This is the visible front housing of a mains energy meter, 200,000 a year, indoors at -25 to 55 °C. Datum: x and y from the meter's centre, z from its back, in mm.

- Panel: 36 wide at most; front 45 ±0.5 high from z 49 to 65.
- Base: rim 33.2 x 87.6 outside, z 24 to 34.5; four barbs 5 wide at y ±17, z 26 to 28.2, tips x ±17.3; 6.6 posts at y ±26.5, tops z 38.7, for 2.9 screws with 5.5 heads; inner walls at y ±28.55, notched 8.4 wide over the bars, and beyond them at x 0, tops z 34.5.
- Hinged covers, 30.3 wide: 2 mm pins at y ±25.55, z 46.25, ends x ±16.15; 1.2 mm thick knuckles at x ±5, radius 2.7 about the pins; 8 mm bosses at y ±37 down to z 42.6; M3 inserts, 4 x 4, below.
- M5 screws at (±9, ±34.5): heads 9.5 x 3.7 from z 36, kept captive.
- Face: label 30.4 x 38.4; pane 25.4 x 16 at (-0.7, 4.4); lens 4 at (9.8, -10.8); key 6.6 with bead 11.4 x 1.1 at (0, -10.8).
- Display board: 30.4 x 40, front z 54.2; 2.4 holes at (±11.5, -17) for 2.2 x 6.5 screws from behind.
- Keep down two live bars, fronts z 24 at (±9, ±28.55), and a circuit board, front z 32.6.

The housing is seen, snaps shut and insulates. Flame-retardant PC-ABS suits that, injection moulded with 1.6 mm walls and a 1.8 mm face.

The wall thins to 1.0 mm where it laps the base's rim. Slits there free four tabs, 8.5 mm wide and 8.2 mm long, which spring out 0.5 mm over the barbs.

Between two cheeks the decks drop to z 43.5 so that the covers lie level with the shoulders. Grooves open at the cheeks' ends let the hinge pins slide in, and small ramps keep them there.

Each terminal screw's head sits in a pocket below a 6.6 mm hole. A driver passes and the head can't. The inserts sit in blind bosses, so they don't open into the live space below.

Fingers under the decks keep the bars and the circuit board down, with 0.2 mm of play. Bosses behind the face locate the display board, so the key's gap doesn't depend on the seam.

CAD program (FreeCAD, mm):

```python
"""Upper case."""

from math import radians, tan

import FreeCAD as App
import Part
from FreeCAD import Vector

WIDTH, HEIGHT, DEPTH, NOSE, SHOULDER = 35.6, 100, 65, 45, 49
WALL, SKIN, RIB, WEB = 2.3, 1.6, 1.2, 1.5
CORNER, EDGE, ROOT, DRAFT, PLAY = 1.2, 0.7, 0.5, 0.5, 0.2
BODY, SEAM, DECK = 90, 24, 43.5  # length between the cheeks, levels of the seam and the terminal decks
LIP = 1.1
LAP = 10.5
FACE_T = 1.8
SNAP_Y = 17
SNAP_Z = 26
SNAP_L = 5
SNAP_H = 2.2
TAB_W, SLIT_W, SLIT_L = 8.5, 1.5, 8.2
CASE_SCREW, CASE_HEAD = (2.9, 9.5), (5.5, 2.4)  # across and long; across and high
POST_Y = 26.5
POST_Z = 38.7
POST_D = 6.6
SEAT_T = 2.2
BAY = 30.6  # between the cheeks, at the seam
ROOM_W, ROOM_L, RIM = WIDTH - 2 * WALL, BODY - 2 * WALL, SEAM + LAP
LABEL_W = 30.4
LABEL_H = 38.4
BEVEL = 0.8
VIEW_AT = (-0.7, 4.4)
KEY_AT = (0, -10.8)
KEY_D = 6.6
LED_AT = (9.8, KEY_AT[1])
PANE_W = 25.4
PANE_H = 16
LENS_D = 4
BEAD_D = 11.4
BEAD_H = 1.1
SQUEEZE = 0.3
KEY_GAP = 0.2
FACE = DEPTH - BEVEL
COVER_W = 30.3
COVER_L = 27
SEAL_Y = 37
PIVOT_D = 2
WELL_DEPTH = 4.2
PIVOT_L, KNUCKLE_X, DETENT_Y, DETENT_L, DETENT_H = 1, 5, 1.8, 3, 0.5
SEAL_D = 3
INSERT_D, INSERT_L, INSERT_Z, BOSS_D = 4, 4, 40.5, 8
SEAL_Z = SHOULDER - WELL_DEPTH - SEAT_T  # foot of the cover's boss, which slides in along a channel in the deck
COVER_Y = (HEIGHT - COVER_L) / 2 - PLAY - SEAL_Y  # the cover's middle, from its screw
KNUCKLE_R = (SHOULDER - DECK) / 2
PIVOT_Y, PIVOT_Z = SEAL_Y + COVER_Y - COVER_L / 2 + KNUCKLE_R, DECK + KNUCKLE_R
RAIL_Z = 5
FLOOR = RAIL_Z + SKIN
POLE_X = 9
TERMINAL_Y = 34.5
ENTRY = 7.5
BAR_W = 8
BAR_T = 3
CAGE_L = 10
CAGE_T = 1.8
APRON_H = 6.7
SCREW_L = 12
SCREW_HEAD = (9.5, 3.7)
ACCESS_D = 6.6  # passes a size 2 cross driver
CAGE_Z = FLOOR + PLAY + APRON_H - CAGE_T
BAR_Z = CAGE_Z + CAGE_T + ENTRY
HEAD_Z = BAR_Z + BAR_T + SCREW_L
CROSS_Y = TERMINAL_Y - CAGE_L / 2 - PLAY - WEB / 2
BOARD_W = 30.4
BOARD_T = 1.2
MAIN_Z = 31.4
LEDGE_W = 2.6
REST_Y = 18
BOARD_SCREW = (2.2, 6.5)
BOARD_SCREWS = [(-11.5, -17), (11.5, -17)]
BOARD_BOSS = 5
SWITCH_H = 8
DISPLAY_TOP = FACE - FACE_T - KEY_GAP - SWITCH_H


def lean(height):
    """How much narrower the draft makes a block over this height."""
    return 2 * abs(height) * tan(radians(DRAFT))


def mirrored(x, y):
    """A place and its mirror images in both centre lines."""
    return sorted({(a * x, b * y) for a in (1, -1) for b in (1, -1)})


def grid(at, dx, dy, nx, ny):
    return [(at[0] + (i - (nx - 1) / 2) * dx, at[1] + (j - (ny - 1) / 2) * dy) for j in range(ny) for i in range(nx)]


def copies(solid, places):
    """The solid at each place."""
    return Part.makeCompound([solid.translated(Vector(x, y, 0)) for x, y in places])


def rectangle(w, l, r, z):
    """A centred rectangle at the level z, with rounded corners if r is not 0."""
    x, y = w / 2 - r, l / 2 - r
    if not r:
        return Part.makePolygon([Vector(a, b, z) for a, b in ((x, y), (-x, y), (-x, -y), (x, -y), (x, y))])
    corners = [(x, y, 0), (-x, y, 90), (-x, -y, 180), (x, -y, 270)]
    arcs = [Part.makeCircle(r, Vector(a, b, z), Vector(0, 0, 1), turn, turn + 90) for a, b, turn in corners]
    sides = [Part.makeLine(a.Vertexes[-1].Point, b.Vertexes[0].Point) for a, b in zip(arcs, arcs[1:] + arcs[:1])]
    return Part.Wire([edge for pair in zip(arcs, sides) for edge in pair])


def block(w, l, z0, z1, places=((0, 0),), r=0, draft=DRAFT):
    """A block at each place, from z0 to z1, narrowing toward z1."""
    inset = abs(z1 - z0) * tan(radians(draft))
    end = rectangle(w - 2 * inset, l - 2 * inset, r - inset if r else 0, z1)
    return copies(Part.makeLoft([rectangle(w, l, r, z0), end], True, True), places)


def post(d, z0, z1, places=((0, 0),), draft=DRAFT):
    """A round post at each place, from z0 to z1, narrowing toward z1."""
    height, foot, way = abs(z1 - z0), Vector(0, 0, z0), Vector(0, 0, z1 - z0)
    if draft:
        solid = Part.makeCone(d / 2, d / 2 - height * tan(radians(draft)), height, foot, way)
    else:
        solid = Part.makeCylinder(d / 2, height, foot, way)
    return copies(solid, places)


def profile(x, points, width):
    """A polygon of (y, z) points, extruded evenly to both sides of the plane at x."""
    corners = [Vector(x - width / 2, y, z) for y, z in points]
    return Part.Face(Part.makePolygon(corners + corners[:1])).extrude(Vector(width, 0, 0))


def round_top(shape, radius):
    """Fillets the edges of the highest face."""
    top = max(shape.Faces, key=lambda face: face.CenterOfMass.z)
    return shape.makeFillet(radius, top.Edges)


def pilot_holes(size, z, way, places):
    """The holes for thread-forming screws of this size, from the level z up (1) or down (-1)."""
    d, length = size
    return post(round(0.82 * d, 1), z, z + way * length, places, draft=0)


def end_recesses(z):
    """Sets both end walls back between the cheeks, from the level z to the seam."""
    return block(BAY + lean(z - SEAM), HEIGHT - BODY + lean(z - SEAM), z, SEAM, mirrored(0, HEIGHT / 2))


def case_room():
    lap = 2 * (LIP + PLAY)
    body, nose = [
        round_top(block(WIDTH - 2 * SKIN, length - 2 * SKIN, SEAM, top, r=EDGE + PLAY), ROOT)
        for length, top in ((BODY, DECK - SKIN), (NOSE + lean(SHOULDER - SEAM), FACE - FACE_T))
    ]
    room = body.fuse(nose).removeSplitter()
    return room.fuse(block(ROOM_W + lap, ROOM_L + lap, SEAM, RIM + PLAY, r=CORNER)).removeSplitter()


def pivot_grooves(end):
    """The covers' pins slide in along these, from the upper (1) or lower (-1) end of the cheeks."""
    reach = HEIGHT / 2 - PIVOT_Y + (PIVOT_D + PLAY) / 2
    places = mirrored(COVER_W / 2 + PIVOT_L + PLAY - PIVOT_D, 0)
    grooves = block(2 * PIVOT_D + lean(reach), PIVOT_D + PLAY + lean(reach), 0, reach, places)
    grooves.Placement = App.Placement(Vector(0, end * HEIGHT / 2, PIVOT_Z), App.Rotation(Vector(1, 0, 0), 90 * end))
    return grooves


screws, seals, posts = mirrored(POLE_X, TERMINAL_Y), mirrored(0, SEAL_Y), mirrored(0, POST_Y)
ceiling, inner_face, collar_z, seat_z = DECK - SKIN, FACE - FACE_T, HEAD_Z + PLAY, INSERT_Z - INSERT_L

# Shoulders with cheeks that flank the covers, and the nose
case = round_top(block(WIDTH, HEIGHT, SEAM, SHOULDER, r=CORNER), EDGE)
case = case.cut(block(BAY + lean(SHOULDER - SEAM), 2 * HEIGHT, SHOULDER, DECK))
case = case.cut(end_recesses(SHOULDER)).removeSplitter()
nose = round_top(block(WIDTH, NOSE + lean(SHOULDER - SEAM), SEAM, DEPTH, r=CORNER), EDGE)
case = case.fuse(nose).removeSplitter()
case = case.cut(case_room())

# Bevelled recess for the label; openings for display, key and lamp, and the seat of the key's bead
rim = 2 * BEVEL + PLAY
case = case.cut(block(LABEL_W + rim, LABEL_H + rim, DEPTH, FACE, r=CORNER, draft=45))
case = case.cut(block(PANE_W + PLAY, PANE_H + PLAY, FACE, inner_face, [VIEW_AT], r=CORNER))
case = case.cut(post(BEAD_D + PLAY, inner_face, inner_face + BEAD_H - SQUEEZE, [KEY_AT]))
for d, place in ((KEY_D, KEY_AT), (LENS_D, LED_AT)):
    case = case.cut(post(d + 2 * PLAY, FACE, inner_face, [place]))

# Grooves for the covers' pins, and ramps that their knuckles click over
for end in (1, -1):
    case = case.cut(pivot_grooves(end))
for x, end in mirrored(KNUCKLE_X, 1):
    ramp = [(0, 0), (0, DETENT_H), (DETENT_H, DETENT_H), (DETENT_L, 0)]
    points = [(end * (PIVOT_Y + DETENT_Y + y), DECK + z) for y, z in ramp]
    case = case.fuse(profile(x, points, 2 * RIB)).removeSplitter()

# Channels for the covers' bosses, with the deck stepped down under them
for added in (
    post(BOSS_D + 2 * RIB, ceiling, SEAL_Z - SKIN, seals),
    block(BOSS_D + 2 * WEB, BODY / 2 - RIB - SEAL_Y, ceiling, SEAL_Z - SKIN, mirrored(0, (BODY / 2 - RIB + SEAL_Y) / 2)),
):
    case = case.fuse(added).removeSplitter()
channel_l = BODY - 2 * SEAL_Y + BOSS_D + 2 * PLAY
case = case.cut(block(BOSS_D + 2 * PLAY, channel_l, DECK, SEAL_Z, mirrored(0, BODY / 2), r=BOSS_D / 2))

for added in (
    # Collars that keep the terminal screws captive, and blind bosses with a seat for the inserts
    post(SCREW_HEAD[0] + 2 * RIB, ceiling, collar_z, screws),
    post(BOSS_D, ceiling, collar_z, seals),
    post(BOSS_D - PLAY, collar_z, RIM + PLAY, seals, draft=45),
    # Walls that meet the base's, fingers over the bars and the main board, and seats for the case screws
    block(RIB, BODY / 2 - RIB - CROSS_Y, ceiling, RIM + PLAY, mirrored(0, (BODY / 2 - RIB + CROSS_Y) / 2)),
    block(WIDTH - 2 * RIB, WEB, ceiling, RIM + PLAY, mirrored(0, CROSS_Y)),
    block(BAR_W, WEB, ceiling, BAR_Z + BAR_T + PLAY, mirrored(POLE_X, CROSS_Y)),
    block(RIB, LEDGE_W, ceiling, MAIN_Z + BOARD_T + PLAY, mirrored(POLE_X, CROSS_Y - LEDGE_W / 2)),
    post(CASE_HEAD[0] + 2 * WEB, ceiling, POST_Z, posts),
):
    case = case.fuse(added).removeSplitter()
for hole in (
    post(POST_D, RIM, POST_Z, posts),
    post(CASE_HEAD[0] + 2 * PLAY, DECK, POST_Z + SEAT_T, posts),
    post(CASE_SCREW[0] + 2 * PLAY, POST_Z, DECK, posts),
    post(SCREW_HEAD[0] + 2 * PLAY, RIM, collar_z + SCREW_HEAD[1], screws),
    post(ACCESS_D, DECK, HEAD_Z, screws),
    post(INSERT_D + RIB, DECK, INSERT_Z, seals),
    post(INSERT_D, DECK, seat_z, seals, draft=0),
    post(SEAL_D + PLAY, seat_z, seat_z - EDGE, seals),
):
    case = case.cut(hole)

# Bosses and rests that set the display board from the face
case = case.fuse(post(BOARD_BOSS, inner_face, DISPLAY_TOP, BOARD_SCREWS)).removeSplitter()
case = case.cut(pilot_holes(BOARD_SCREW, DISPLAY_TOP, 1, BOARD_SCREWS))
rests = block(LEDGE_W, RIB, inner_face, DISPLAY_TOP, grid((0, REST_Y), BOARD_W, 0, 2, 1))
case = case.fuse(rests).removeSplitter()

# Slit tabs whose windows snap over the base's barbs
for side in (1, -1):
    places = mirrored(WIDTH / 2, SNAP_Y + side * (TAB_W + SLIT_W) / 2)
    case = case.cut(block(2 * WALL, SLIT_W, SEAM, SEAM + SLIT_L, places))
windows = block(2 * WALL, SNAP_L + 2 * PLAY, SNAP_Z - PLAY, SNAP_Z + SNAP_H + PLAY, mirrored(WIDTH / 2, SNAP_Y), draft=0)
case = case.cut(windows)

result = case.removeSplitter()
Part.show(result)
```
